A depth camera looks out of a robot's front to find feet and stair edges. This part hangs it under the roof plate. Datum: the roof plate's underside, on the robot's axis, y forward.

- Roof: 3 mm sheet, ending at radius 186, with 4.5 mm holes at (±12, 159) for M4 screws and nuts.
- Camera: 90 x 25 x 25 mm, 75 g, with two M3 threads 45 mm apart in its back.
- It looks forward and 40 degrees down, long side level. The middle of its back lies at y = 163, 20 mm below the datum.
- A curved window closes the front, with its inner face at radius 201. Nothing may touch it.
- The view must not shift when the robot crosses a sill.
- 1,500 a year, indoors.

The camera weighs only 75 g, so what counts is that its angle stays put. A strip of 2 mm S235 with a single bend is stiff enough at this size, and laser cutting needs no tool for 1,500 a year. It is tumbled and zinc plated.

The flat end lies under the roof and has two clearance holes for the M4 screws. Near y = 175 the strip turns through 130 degrees and runs back and down, so the camera on its front face looks 40 degrees below level. Folding the leg back also makes room for the camera's 25 mm depth. Its upper front corners stay at least 5 mm behind the window.

The camera's holes lie in the leg's full width of 64 mm. The leg ends level with the camera's lower edge and so backs its whole height.

The part in build123d (millimetres):

```python
"""Camera bracket. The origin lies on the floor, on the robot's axis: the brief's datum, the roof plate's underside, is at z = POST_TOP."""

import math
from build123d import *

UP = (0, 0, 1)
DOWN = (0, 0, -1)
SIDES = (-1, 1)
CLEAR = {3: 3.4, 4: 4.5, 5: 5.5, 6: 6.6}  # clearance holes, ISO 273 medium
LIGHT_SHEET = 2
POST_TOP = 856
CAMERA = (90, 25, 25)
CAMERA_HOLE_X = 22.5
CAMERA_CORNER_Y, CAMERA_TILT, CAMERA_DROP, CAMERA_BRACKET_W, CAMERA_BRACKET_SCREWS = 178, 40, 24, 64, [(-12, 159), (12, 159)]


def polar(r, angle):
    return r * math.cos(math.radians(angle)), r * math.sin(math.radians(angle))


def facing(point, direction):
    """A place whose z axis points along direction, and whose x axis is level."""
    z = Vector(direction).normalized()
    return Location(Plane(point, x_dir=(1, 0, 0) if abs(z.Z) > 0.999 else Vector(UP).cross(z), z_dir=z))


def on_level(points, z, direction=UP):
    return [facing((x, y, z), direction) for x, y, *_ in points]


def through_holes(places, d, depth):
    with Locations(*places):
        Cylinder(d / 2, 2 * depth, mode=Mode.SUBTRACT)


def bent_section(plane, points, t):
    """The section of a bent sheet along its middle line. Every bend has an inner radius of one thickness."""
    line = [Vector(p) for p in points]
    ways = [(b - a).normalized() for a, b in zip(line, line[1:])]
    normals = [Vector(-w.Y, w.X) for w in ways]
    mitres = [normals[0], *((a + b) / (1 + a.dot(b)) for a, b in zip(normals, normals[1:])), normals[-1]]
    left, right = ([p + m * side * t / 2 for p, m in zip(line, mitres)] for side in (1, -1))
    with BuildSketch(plane) as section:
        Polygon(*[(p.X, p.Y) for p in right + left[::-1]], align=None)
        for k in range(1, len(line) - 1):
            inner, outer = (left[k], right[k]) if ways[k - 1].cross(ways[k]).Z > 0 else (right[k], left[k])
            fillet(section.vertices().sort_by_distance(inner)[0], t)
            fillet(section.vertices().sort_by_distance(outer)[0], 2 * t)
    return section.sketch


def camera_screws(camera, t):
    return [camera * facing((s * CAMERA_HOLE_X, 0, -t), DOWN) for s in SIDES]


CAMERA_DOWN, CAMERA_LOOK = Vector(0, *polar(1, -90 - CAMERA_TILT)), Vector(0, *polar(1, -CAMERA_TILT))
CAMERA_CORNER = Vector(0, CAMERA_CORNER_Y, POST_TOP - LIGHT_SHEET / 2)
FRONT_CAMERA = facing(CAMERA_CORNER + CAMERA_DOWN * CAMERA_DROP + CAMERA_LOOK * LIGHT_SHEET / 2, CAMERA_LOOK)

end = CAMERA_CORNER + CAMERA_DOWN * (CAMERA_DROP + CAMERA[1] / 2)
line = [(CAMERA_BRACKET_SCREWS[0][1] - 7, CAMERA_CORNER.Z), (CAMERA_CORNER.Y, CAMERA_CORNER.Z), (end.Y, end.Z)]
with BuildPart() as bracket:
    extrude(bent_section(Plane.YZ, line, LIGHT_SHEET), amount=CAMERA_BRACKET_W / 2, both=True)
    through_holes(on_level(CAMERA_BRACKET_SCREWS, POST_TOP), CLEAR[4], 2 * LIGHT_SHEET)
    through_holes(camera_screws(FRONT_CAMERA, 0), CLEAR[3], 2 * LIGHT_SHEET)

result = bracket.part
```
